This gear drives one half of a pool robot's brush. It runs in dirty, chlorinated water at 71 rpm, on a fixed stainless rod of 7.8 mm.

Distances are along the rod, outward from the brush holder's end face. The holder has a hexagonal socket, 12.96 mm across flats at its mouth, narrowing by 0.6° a side and 59 mm deep. From 1.5 to 4 mm there is a wall with a 16.6 mm hole. The driving pinion lies from 5 to 13 mm, 27 mm away from the rod: 18 teeth, module 1.5, 20°. The brush turns at the pinion's speed. A second wall follows at 14 mm, and the room between the walls is 33 mm across.

The gear goes in from outside, after the holder. If the brush jams, it sees 2.3 N m. 60,000 a year.

Equal speed at 27 mm between the axes means 18 teeth of module 1.5 here as well. The gear is 8 mm wide and stands 1 mm clear of both walls.

A jam puts 2.3 N m / 13.5 mm = 170 N on one tooth. By Lewis that is about 50 MPa at the foot of a standard, rounded tooth, which acetal bears for a rare event. Flanks that run straight down into a sharp corner miss this, as the foot is then only 2.24 mm thick. With the load at the tip, 156 N bends the tooth on a lever of 3.1 mm, and 6 x 156 N x 3.1 mm / (8 mm x (2.24 mm)²) = 72 MPa, over acetal's yield of about 65 MPa. A radius of 0.5 mm at each foot leaves 61 MPa, still close to yield, so the feet have 0.8 mm. The tooth is then weakest 0.4 mm further out, where it is 2.42 mm thick and the lever is 2.7 mm: 6 x 156 N x 2.7 mm / (8 mm x (2.42 mm)²) = 54 MPa. The radius still clears the pinion's tips. Acetal also runs on stainless steel with only water between, so the gear is its own bearing: a bore of 8.05 mm on the 7.8 mm rod, opened out further in, where it need not touch.

From the gear a 15.8 mm neck passes through the wall's hole, and a hexagon of 13 mm reaches 15 mm into the holder. It has the socket's taper and 0.04 mm more across flats, so it wedges without rattle. Its corners pass the hole, which lets it go in from outside.

A ring-shaped recess in the outer face keeps the injection-moulded walls even, so that the teeth stay round.

The part in CadQuery (millimetres):

```python
"""Brush gear. It turns on the brush rod, and its hexagon drives a holder.
z runs outward along the rod; z = 0 is the inner face of the teeth, 5 mm outward of the holder's end face."""

import math
import cadquery as cq

THIN = 2.5  # the web under the recess
DRAFT = 1  # degrees
BRUSH_X = (3.2, 124)  # ends of each brush holder, from the robot's middle
MODULE, FACE, BACKLASH = 1.5, 8, 0.3
PINION_T = 18
FOOT_R = 0.8  # at the teeth's feet, which a jammed brush bends
INNER_GEAR_X = 129  # inner face of the teeth, from the robot's middle
SHAFT_D = 8
HOLDER_HEX = 13


def slope(degrees):
    return math.tan(math.radians(degrees))


def polar(radius, degrees):
    return radius * math.cos(math.radians(degrees)), radius * math.sin(math.radians(degrees))


def turned(points):
    """A profile of (radius, z), turned about z."""
    return cq.Workplane("XZ").polyline(points).close().revolve(360, (0, 0), (0, 1))


def gear_outline(teeth):
    """Involute teeth of 20 degrees, one centred on +x."""
    pitch = MODULE * teeth / 2
    base = pitch * math.cos(math.radians(20))
    root, tip = pitch - 1.25 * MODULE, pitch + MODULE
    involute = lambda r: math.sqrt((r / base) ** 2 - 1) - math.acos(base / r)
    half = lambda r: math.degrees((math.pi * MODULE - BACKLASH) / (4 * pitch) + involute(pitch) - involute(r))
    radii = [base + (tip - base) * f for f in (0, 0.2, 0.55, 1)]
    wire = cq.Workplane("XY").moveTo(*polar(base, -half(base)))
    for k in range(teeth):
        middle, following = 360 * k / teeth, 360 * (k + 1) / teeth
        rising = [polar(r, middle - half(r)) for r in radii]
        falling = [polar(r, middle + half(r)) for r in reversed(radii)]
        wire = (
            wire.spline(rising[1:], includeCurrent=True)
            .lineTo(*falling[0])
            .spline(falling[1:], includeCurrent=True)
            .lineTo(*polar(root, middle + half(base)))
            .lineTo(*polar(root, following - half(base)))
            .lineTo(*polar(base, following - half(base)))
        )
    return wire.close()


def hexagon(flats):
    return [polar(flats / math.sqrt(3), 60 * k) for k in range(6)]


def gear_recess():
    return turned([(6.4, THIN), (9.3, THIN), (9.4, FACE + 1), (6.3, FACE + 1)])


neck = BRUSH_X[1] - INNER_GEAR_X

teeth = (
    gear_outline(PINION_T)
    .extrude(FACE)
    .edges("|Z")
    .filter(lambda e: math.hypot(e.Center().x, e.Center().y) < MODULE * (PINION_T / 2 - 1))  # only the feet lie so far in
    .fillet(FOOT_R)
)

collar = turned([(0, 0), (15.8 / 2, 0), (15.8 / 2 + neck * slope(DRAFT), neck), (0, neck)])

drive = (
    cq.Workplane("XY", origin=(0, 0, neck))
    .polyline(hexagon(HOLDER_HEX))
    .close()
    .workplane(offset=-15)
    .polyline(hexagon(HOLDER_HEX - 2 * 15 * slope(0.6)))
    .close()
    .loft(ruled=True)
)

bore_r, core_r = (SHAFT_D + 0.05) / 2, (SHAFT_D + 0.4) / 2
bore = turned([
    (0, neck - 16),
    (core_r + (16 - neck) * slope(0.6), neck - 16),
    (core_r, 0),
    (bore_r, 0),
    (bore_r, FACE + 1),
    (0, FACE + 1),
])

result = teeth.union(collar).union(drive).cut(gear_recess()).cut(bore)
```
